Six cables leave a steel trunking end, and water and dust must not follow them in. The plug has 11 mm of length between a plastic cuff and an earth plate. The channel round it is 90 x 25.5 mm inside with 2 mm corners, and its 1 mm front wall has an opening 75 mm high. A sponge seal presses on the front, which must be flush with the channel's outside, 13.75 mm from mid-depth. Four cables of 9.5 mm pass at ±7.5 and ±22.5 mm from mid-height, 1 mm forward of mid-depth. Two of 5.7 mm cross the middle of the length at ±38.9 mm, at mid-depth, leaning outward by 9 degrees. The cuff has a locating tooth of 1.5 x 2 x 7 mm at the front, starting 30.25 mm from mid-height. It never moves once fitted. We need 10,000 a year.

EPDM stands damp and age, and one compression-moulded plug can seal the channel, the front opening and all six cables.

If the whole outside were oversize, the plug would be hard to push in. So the body is 87 x 22.5 mm, well clear of the steel, and one bead 3 mm wide stands 2 mm proud of it. The channel squeezes the bead by 0.5 mm, a quarter of its height.

The front part is 76 mm high in the 75 mm opening, so each lip bites 0.5 mm, and it comes flush for the sponge. Bores of 8.5 and 4.7 mm are 1 mm under their cables and grip over the full 11 mm.

The earth bores follow the 9 degree lean, so the cables are not kinked. The rubber strips off those two raked core pins. The mould parts at the side of the bead. A notch in the end face that meets the cuff, at its front edge, takes the cuff's tooth.

The model, in build123d:

```python
"""Gland. Plugs the channel and grips the cables' sheaths; the sleeve's seal bears on its front."""

from math import copysign, radians, tan
from build123d import *

HEIGHT, DEPTH, CORNER = 92, 27.5, 3  # mates with the range's straight lengths; IEC 61439-6 leaves the section to the maker
FRONT, BACK = -DEPTH / 2, DEPTH / 2
PLAY = 0.25
SIDES = (1, -1)
WAY_PITCH = 15
WAYS = [WAY_PITCH * k for k in (1.5, 0.5, -0.5, -1.5)]
CABLE_D = 9.5  # over its shrunk-on polyolefin sheath, which runs on through the gland
EARTH_D, EARTH_Z = 5.7, 34.5  # 2 x 10 mm2 of fine tinned strands in XLPE
EARTH_RAKE = 9  # cuff and gland lead each earth cable outward, clear of a pillar that carries the earth plate
CUFF_END = 22
SHEET = 1
WEB = BACK - SHEET
GLAND_LIP = 8.5
GLAND_END = 33
GLAND_X = (CUFF_END + GLAND_END) / 2
TOOTH_L, TOOTH_T, TOOTH_H = 1.5, 2, 7
TOOTH_Z = HEIGHT / 2 - GLAND_LIP - PLAY - TOOTH_H
BEAD_H, BEAD_W, BEAD, GRIP = 2, 3, 0.5, 1  # the gland's bead, and its squeeze on channel and cables
STUD_X = 95
STUD_Z = 35.5
LUG_D = 6
LUG_REACH = 27
LUG_AXIS = LUG_D / 2 + 0.1  # its barrel's height over the web
TUBE_Y = -1


def across(x):
    """The plane across the run: sketch x is y, sketch y is z."""
    return Plane.YZ.offset(x)


def facing(y):
    """The plane that looks to the front: sketch x is x, sketch y is z."""
    return Plane.XZ.offset(-y)


def section(x, inset=0, depth=None):
    """The trunking's outline, made smaller by inset."""
    with BuildSketch(across(x)) as outline:
        RectangleRounded(depth or DEPTH - 2 * inset, HEIGHT - 2 * inset, max(CORNER - inset, 0.6))
    return outline.sketch


def panels(y, width, height, places, radius=0):
    """Rectangles that look to the front."""
    with BuildSketch(facing(y)) as outline:
        with Locations(places):
            RectangleRounded(width, height, radius) if radius else Rectangle(width, height)
    return outline.sketch


def way_holes(x, diameter, y=TUBE_Y):
    with BuildSketch(across(x)) as holes:
        with Locations([(y, z) for z in WAYS]):
            Circle(diameter / 2)
    return holes.sketch


def earth_height(x):
    return EARTH_Z + x * tan(radians(EARTH_RAKE))


def earth_places(z):
    """Where the earth cable on z's side passes the middle of the gland, and where it enters its lug; x starts 22 mm before the gland."""
    side = copysign(1, z)
    return Location((GLAND_X, 0, side * earth_height(GLAND_X)), (0, -side * EARTH_RAKE, 0)), Pos(STUD_X - LUG_REACH, WEB - LUG_AXIS, side * STUD_Z)


length = GLAND_END - CUFF_END
with BuildPart() as gland:
    extrude(section(0, SHEET - BEAD + BEAD_H), length)
    extrude(panels(FRONT, length, HEIGHT - 2 * (GLAND_LIP - BEAD), [(length / 2, 0)]), -DEPTH / 2)
    extrude(section((length - BEAD_W) / 2, SHEET - BEAD), BEAD_W)
    with Locations((0, FRONT, TOOTH_Z)):
        Box(TOOTH_L, TOOTH_T + PLAY, TOOTH_H + 1, align=Align.MIN, mode=Mode.SUBTRACT)
    extrude(way_holes(0, CABLE_D - GRIP), length, mode=Mode.SUBTRACT)
    with Locations([Pos(-CUFF_END, 0, 0) * earth_places(side)[0] for side in SIDES]):
        Cylinder((EARTH_D - GRIP) / 2, 2 * length, rotation=(0, 90, 0), mode=Mode.SUBTRACT)

result = gland.part
```
